Design the outlet fitting of a dry vacuum pump, which ends in a KF16 flange to ISO 2861 and also guides the spring-loaded poppet of the exhaust valve. All depths are from the outer face of the valve block: an M20 × 1.5 thread 15 mm deep, a recess of 23.6 × 1.15 mm round its mouth for a 20 × 1.5 mm O-ring, and a valve seat with a 12 mm port at 23 mm; the spring, 7 mm outside and 6 mm inside, must bear on the fitting at 12 mm, where a 5.6 mm step on the poppet also stops after 3 mm of lift, and the poppet's 3.85 mm stem reaches up to 1 mm when shut. The flange face lies 22 mm outside the block, the gas is damp and up to 0.8 bar above the room, and 1,000 fittings are needed a year.

This fitting has to let the gas out past a guide that stands in the middle of the flow. It is turned from stainless 304, which stands damp gas and gives the KF16 flange a hard face; the hexagon and gas slots are milled.

The threaded nose ends 12 mm deep, where it carries the spring and stops the poppet. A 4 mm hole through a 9 mm thick wall guides the 3.85 mm stem. Three curved slots, 4 mm wide, pass the gas round it. Together they open 3 × (6.1 × 4 + 12.6) = 111 mm², close to the port's 113 mm². They start 3.5 mm from the axis, so the 7 mm spring rests on an unbroken ring.

Beyond the guide the bore opens to 15.5 mm. An 18 mm relief, 2 mm long, lets the thread run out and the shoulder seat fully. The hexagon is 24 mm across flats, just enough to cover the 23.6 mm O-ring recess.

CAD program (FreeCAD, mm):

```python
"""Exhaust stub."""

import math

import FreeCAD as App
import Part
from FreeCAD import Vector

EXHAUST_L = 22
EXHAUST_HEX = 24
VALVE_THREAD = 20
VALVE_THREAD_L = 12
STEM_D = 4
KF16 = (30, 17.2, 20)
KF_RIM = 3
KF_RECESS = 2.5


def polar(r, angle, centre=Vector(0, 0, 0)):
    a = math.radians(angle)
    return centre + Vector(r * math.cos(a), r * math.sin(a), 0)


def ring_of(r, count, first=0):
    return [polar(r, first + k * 360 / count) for k in range(count)]


def profile(points):
    return Part.Face(Part.makePolygon([*points, points[0]]))


def turned(outline):
    face = profile([Vector(r, 0, z) for r, z in outline])
    return face.revolve(Vector(0, 0, 0), Vector(0, 0, 1), 360)


def hole(d, z0, z1):
    return Part.makeCylinder(d / 2, z1 - z0, Vector(0, 0, z0))


def kf_flange(size, face):
    """(r, z) from the tube over the 15 degree back and the rim into the centring recess."""
    outside, recess, tube = (d / 2 for d in size)
    return [
        (tube, face - KF_RIM - (outside - tube) * math.tan(math.radians(15))),
        (outside, face - KF_RIM),
        (outside, face),
        (recess, face),
        (recess, face - KF_RECESS),
    ]


def arc_slot(r, width, start, end, z0, z1):
    """A round-ended slot along an arc about the z axis, from z0 up to z1."""
    inner, outer = r - width / 2, r + width / 2
    middle = (start + end) / 2
    edges = [
        Part.Arc(polar(outer, start), polar(outer, middle), polar(outer, end)),
        Part.Arc(polar(outer, end), polar(width / 2, end + 90, polar(r, end)), polar(inner, end)),
        Part.Arc(polar(inner, end), polar(inner, middle), polar(inner, start)),
        Part.Arc(polar(inner, start), polar(width / 2, start - 90, polar(r, start)), polar(outer, start)),
    ]
    face = Part.Face(Part.Wire([e.toShape() for e in edges]))
    return face.translated(Vector(0, 0, z0)).extrude(Vector(0, 0, z1 - z0))


EXHAUST_BORE = 15.5
GUIDE_T = 9
HEX_T = 4
RELIEF_D = 18
RELIEF_W = 2
GAS_WAY_R, GAS_WAY_W, GAS_WAY_ARC, GAS_WAYS = 5.5, 4, 64, (0, 120, 240)
VALVE_NOSE = [(VALVE_THREAD / 2 - 1, -VALVE_THREAD_L), (VALVE_THREAD / 2, 1 - VALVE_THREAD_L)]

stub = turned([
    (0, -VALVE_THREAD_L),
    *VALVE_NOSE,
    (VALVE_THREAD / 2, -RELIEF_W),
    (RELIEF_D / 2, -RELIEF_W),
    (RELIEF_D / 2, 0),
    (KF16[2] / 2, 0),
    *kf_flange(KF16, EXHAUST_L),
    (0, EXHAUST_L - KF_RECESS),
])
hexagon = profile(ring_of(EXHAUST_HEX / math.sqrt(3), 6)).extrude(Vector(0, 0, HEX_T))
stub = stub.fuse(hexagon).removeSplitter()
stub = stub.cut(hole(EXHAUST_BORE, GUIDE_T - VALVE_THREAD_L, EXHAUST_L))
stub = stub.cut(hole(STEM_D, -VALVE_THREAD_L, 0))  # the poppet's guide
for a in GAS_WAYS:
    stub = stub.cut(arc_slot(GAS_WAY_R, GAS_WAY_W, a, a + GAS_WAY_ARC, -VALVE_THREAD_L, 0))

result = stub.removeSplitter()
Part.show(result)
```
